A train of large coloured cogs on top of a toy is to be driven at about 90 rpm by an upright shaft that turns at 333 rpm. The first cog has 30 teeth, module 1 and 20° pressure angle; its axis is 19 mm from the shaft's. Heights count from that cog's lower face, and its teeth reach up to 3.2 mm. The shaft ends in a square, 1.4 mm across the flats, from 0 to 3.5 mm; below that it is round, 2 mm across. Its bearing's face lies at −0.2 mm, and a fixed fin above at 4 mm stops anything from climbing off. A jammed cog can bring 50 mN·m. The piece must go on and come off by hand, 100,000 times a year.

90 / 333 × 30 gives 8 teeth, and with module 1 their 4 mm pitch radius fills the 19 mm distance exactly. Eight teeth at 20° are far below the 17 that avoid undercut. Below the base circle I run the flanks straight down to the root. The mesh will be less smooth than a proper drive, which I accept for display cogs that carry only their own drag, but it has to be tried.

A jam puts 50 / 4 = 12.5 N on a tooth. Module 1 teeth in acetal are thick enough for that, and acetal needs little grease behind a clear cover.

The bore is a square of 1.46 mm, 0.06 mm looser than the shaft's, with a chamfered mouth below, so it drops on by hand. About 1.7 mm of wall remains between its corners and the tooth roots. The pinion is 3.7 mm high. Its mouth is 2.36 mm wide, so it sinks 0.18 mm over the shaft's 2 mm shoulder and stops 0.02 mm above the bearing, which it may brush with no more than its own weight. That leaves 0.48 mm under the fin: free to turn, unable to leave the square.

CAD program (CadQuery, mm):

```python
"""Cog pinion. It slips on the upright shaft's square."""

import math
import cadquery as cq

LEAD_IN = 0.3
KEY_PLAY = 0.06
COG_PINION = (1, 8, 0, 20)
BACKLASH = 0.18  # in modules, off each wheel


def pitch_r(gear):
    return gear[0] * gear[1] / 2


COG_HUB_L = 3.7
COG_SQUARE = 1.4


def tan(degrees):
    return math.tan(math.radians(degrees))


def polar(r, degrees):
    return r * math.cos(math.radians(degrees)), r * math.sin(math.radians(degrees))


def pitch_half(gear):
    """Half the angle, in radians, that a tooth takes at the pitch circle."""
    _, teeth, shift, pressure = gear
    return (math.pi / 2 + 2 * shift * tan(pressure) - BACKLASH) / teeth


def base_r(gear):
    return polar(pitch_r(gear), gear[3])[0]


def half_tooth(gear, radius):
    """Half the angle, in degrees, that an involute tooth takes at a radius."""
    rolled = lambda r: math.tan(a := math.acos(min(base_r(gear) / r, 1))) - a
    return math.degrees(pitch_half(gear) + rolled(pitch_r(gear)) - rolled(radius))


def toothed(teeth, root, flank):
    """A ring of teeth, one of them on +x; flank gives radius and half angle at the foot, middle and tip of the involute."""
    (start, foot), (middle, middle_half), (tip, tip_half) = flank
    pitch = 360 / teeth
    ring = cq.Workplane("XY").moveTo(*polar(root, -foot))
    for k in range(teeth):
        turn = k * pitch
        ring = (
            ring.lineTo(*polar(start, turn - foot))
            .threePointArc(polar(middle, turn - middle_half), polar(tip, turn - tip_half))
            .lineTo(*polar(tip, turn + tip_half))
            .threePointArc(polar(middle, turn + middle_half), polar(start, turn + foot))
            .lineTo(*polar(root, turn + foot))
            .lineTo(*polar(root, turn + pitch - foot))
        )
    return ring.close()


def spur_outline(gear):
    m, teeth, shift, _ = gear
    tip, root = pitch_r(gear) + m * (1 + shift / 3), pitch_r(gear) - m * (1.25 - shift)
    start = max(base_r(gear), root)
    return toothed(teeth, root, [(radius, half_tooth(gear, radius)) for radius in (start, (start + tip) / 2, tip)])


# The hole for the square, with a lead-in at its mouth
across = COG_SQUARE + KEY_PLAY
mouth_r = (across + 3 * LEAD_IN) / 2
hole = cq.Workplane("XY").rect(across, across).extrude(COG_HUB_L)
lead_in = cq.Workplane(obj=cq.Solid.makeCone(mouth_r, mouth_r - 2 * LEAD_IN, 2 * LEAD_IN))

result = spur_outline(COG_PINION).extrude(COG_HUB_L).cut(hole).cut(lead_in)
```
